The wiring room at the back of a servo motor needs a lid that a fitter can take off to reach the plugs and the resolver.

It closes on the rear shield, whose flat face is the datum. An 89.94 mm spigot stands 3 mm out of that face and carries an O-ring of 1 mm cord. Four M4 threads, 7.2 deep, lie on a radius of 52 at 45° and every 90° from there. Within a radius of 43, the shaft end reaches 24 mm behind the face and the highest lead 25.5 mm. An earth lug and its screw reach radius 44, up to 9.5 mm behind the face. The vehicle leaves 60 mm behind the face.

There is no working load beyond knocks during handling. The lid must keep out dust and water jets to IP65 at up to 100 °C. Plan for 5,000 a year.

The lid has to clear leads at 25.5 mm, so I make it 30 deep with a 2.5 mm end wall. That leaves 2 mm over the highest lead and uses half the room behind the face.

Pressed sheet would be lighter, but the O-ring needs a true bore and a flat, stiff rim. A die casting in A380 gives both with one turning operation: the face is cut, and the mouth is bored to 90 with a recess 0.8 deep for the ring. The rest stays as cast and is painted.

The rim is 4 mm thick, so that it doesn't bow between four screws. It is 100 across and grows ears only at the screws. Their holes are cast with a taper from about 4.5 to 5 mm and need no drilling. M4 × 10 screws then reach 6 mm into the shield. The outer edge is rounded to 5 and the inner to 2.5, which keeps the wall even round the corner.

The model, in OpenSCAD:

```openscad
// Rear cover.

$fn = 240;
eps = 0.01;

STOCK = 0.6;  // on the machined faces of the die castings
CORE_DRAFT = 1.5;  // degrees, on the wall's inside and outside
RIM_DRAFT = 3;
COVER_L = 30;
GLAND_W = 1.3;
GLAND_DEEP = 0.8;
CLEAR_M4 = 4.5;
COVER_SEAT_D = 90;
COVER_SEAT_L = 3;
COVER_WALL = 2.5;
COVER_RIM_R = 50;
COVER_RIM_T = 4;
COVER_EDGE_R = 5;
EAR_D = 9.5;
EAR_FILLET_R = 2;
FOOT_R = 1;
COVER_SCREW_R = 52;

inside = COVER_SEAT_D / 2 - STOCK / 2;
rim_h = COVER_RIM_T + STOCK;

function arc(c, r, from, to, steps = 24) =
    [for (i = [0:steps]) let (a = from + (to - from) * i / steps) c + r * [cos(a), sin(a)]];

// The rounded corner between a wall with draft, at radius x on top, and the flat top at z.
function top_corner(x, z, draft, r) =
    arc([x + r * tan(draft) - r / cos(draft), z - r], r, draft, 90);

module at_screws() {
    for (k = [0:3]) rotate([0, 0, 45 + 90 * k]) children();
}

module rim_cone(r) {
    cylinder(h = rim_h, r1 = r, r2 = r - rim_h * tan(RIM_DRAFT));
}

// An ear along +x, with the fillets that lead into the round rim.
module ear() {
    fy = EAR_D / 2 + EAR_FILLET_R;
    fx = sqrt(pow(COVER_RIM_R + EAR_FILLET_R, 2) - fy * fy);
    hull()
        for (x = [COVER_SCREW_R - EAR_D, COVER_SCREW_R])
            translate([x, 0, 0]) rim_cone(EAR_D / 2);
    difference() {
        linear_extrude(rim_h) polygon([[0, 0], [fx, -fy], [fx, fy]]);
        for (side = [-1, 1])
            translate([fx, side * fy, -eps])
                cylinder(h = rim_h + 2 * eps,
                         r1 = EAR_FILLET_R - eps * tan(RIM_DRAFT),
                         r2 = EAR_FILLET_R + (rim_h + eps) * tan(RIM_DRAFT));
    }
}

module rim() {
    translate([0, 0, -STOCK]) {
        rim_cone(COVER_RIM_R);
        at_screws() ear();
    }
}

module wall() {
    r = inside + COVER_WALL;
    foot = [r - FOOT_R * tan(CORE_DRAFT) + FOOT_R / cos(CORE_DRAFT), COVER_RIM_T + FOOT_R];
    rotate_extrude()
        polygon(concat(
            [[0, COVER_RIM_T - 1], [foot[0], COVER_RIM_T - 1]],
            arc(foot, FOOT_R, 270, 180 + CORE_DRAFT),
            top_corner(r - (COVER_L - COVER_RIM_T) * tan(CORE_DRAFT), COVER_L, CORE_DRAFT, COVER_EDGE_R),
            [[0, COVER_L]]
        ));
}

module room() {
    top = COVER_L - COVER_WALL;
    top_r = inside - top * tan(CORE_DRAFT);
    draft = atan((inside + 0.1 - top_r) / (top + STOCK));
    rotate_extrude()
        polygon(concat(
            [[0, -STOCK], [inside + 0.1, -STOCK]],
            top_corner(top_r, top, draft, COVER_EDGE_R - COVER_WALL),
            [[0, top]]
        ));
}

// The register, with the O-ring's recess and a lead-in at its mouth.
module cover_bore() {
    r = COVER_SEAT_D / 2;
    rotate_extrude()
        polygon([
            [0, -eps],
            [r + GLAND_W, -eps],
            [r + GLAND_W, GLAND_DEEP],
            [r + 0.3, GLAND_DEEP],
            [r, GLAND_DEEP + 0.3],
            [r, COVER_SEAT_L + 1],
            [0, COVER_SEAT_L + 1]
        ]);
}

difference() {
    union() {
        rim();
        wall();
    }
    room();
    at_screws()
        translate([COVER_SCREW_R, 0, -STOCK])
            cylinder(h = COVER_RIM_T + 2 * STOCK, r1 = CLEAR_M4 / 2, r2 = CLEAR_M4 / 2 + 0.25);
    // the stock machined off the rim's face
    translate([0, 0, -STOCK - 1])
        cylinder(h = STOCK + 1, r = COVER_SCREW_R + EAR_D);
    cover_bore();
}
```
